- Guides a sprung drive wheel's carrier up and down a fixed post. Two sleeves share one carrier.
- Datum: the underside of the carrier's ear, z = 0.
- Ear: bore 32 mm, 60 mm deep, in steel.
- Post: ground and hardened, 24.85 mm. Running play should be about 0.1 mm once fitted.
- A coil spring, 39 mm inside, stands round the post on the ear's top.
- A fixed plate lies at z = 145 with the wheel in mid-travel. The carrier must stop after 10 mm of upward travel, without the spring closing up.
- Load: a tilting moment of up to 280 N m on each sleeve, from wheel load and braking.
- Short strokes all day, floor dust, grease at assembly only.
- 960 a year.

A tilting moment calls for length. The ear is only 60 mm deep, so the sleeve carries on upward inside the spring, to 135 mm. The edge pressure is then 6 x 280,000 / (25 x 135²) = 3.7 MPa, which phosphor bronze bears with little grease. A sleeve that ended with the ear would see 19 MPa.

That length also makes the sleeve the upper stop, since its end meets the plate after exactly 10 mm.

The lower 60 mm is turned to 32.07 mm, for a press fit in the ear. Above it the body grows to 37 mm. The shoulder sets the pressing depth, and 1 mm remains to the spring all round.

The bore is made at 24.8 mm, and reamed right through to 24.95 mm once the sleeve is pressed in. The play is then 0.1 mm over the whole length. A bore made at 25 mm and left so would miss that: pressing closes it by about 0.06 mm, but only within the ear, which leaves 0.09 mm of play there. The 75 mm above the ear would stay at 25 mm and have 0.15 mm, half as much again as asked. Both ends are chamfered, outside for pressing in and inside for the post.

CAD program (CadQuery, mm):

```python
"""Guide sleeve."""

import cadquery as cq

WHEEL_R = 110
CARRIER_H = 130
EAR_H = 60
GUIDE_D = 24.8  # the bore as made; reamed right through to 24.95 once pressed in
SLEEVE_D = 32
BUMP = 10
CARRIER_LOW = WHEEL_R - CARRIER_H / 2
SWIVEL_Z = 190
SLEEVE_L = SWIVEL_Z - BUMP - CARRIER_LOW
SLEEVE_PROFILE = [(SLEEVE_D / 2 - 1, 0), (SLEEVE_D / 2 + 0.035, 1), (SLEEVE_D / 2 + 0.035, EAR_H), (18.5, EAR_H), (18.5, SLEEVE_L - 1), (17.5, SLEEVE_L)]
profile = [(GUIDE_D / 2 + 0.5, 0), *SLEEVE_PROFILE, (GUIDE_D / 2 + 0.5, SLEEVE_L), (GUIDE_D / 2, SLEEVE_L - 0.5), (GUIDE_D / 2, 0.5)]

result = cq.Workplane("XZ").polyline(profile).close().revolve(360, (0, 0, 0), (0, 1, 0))
```
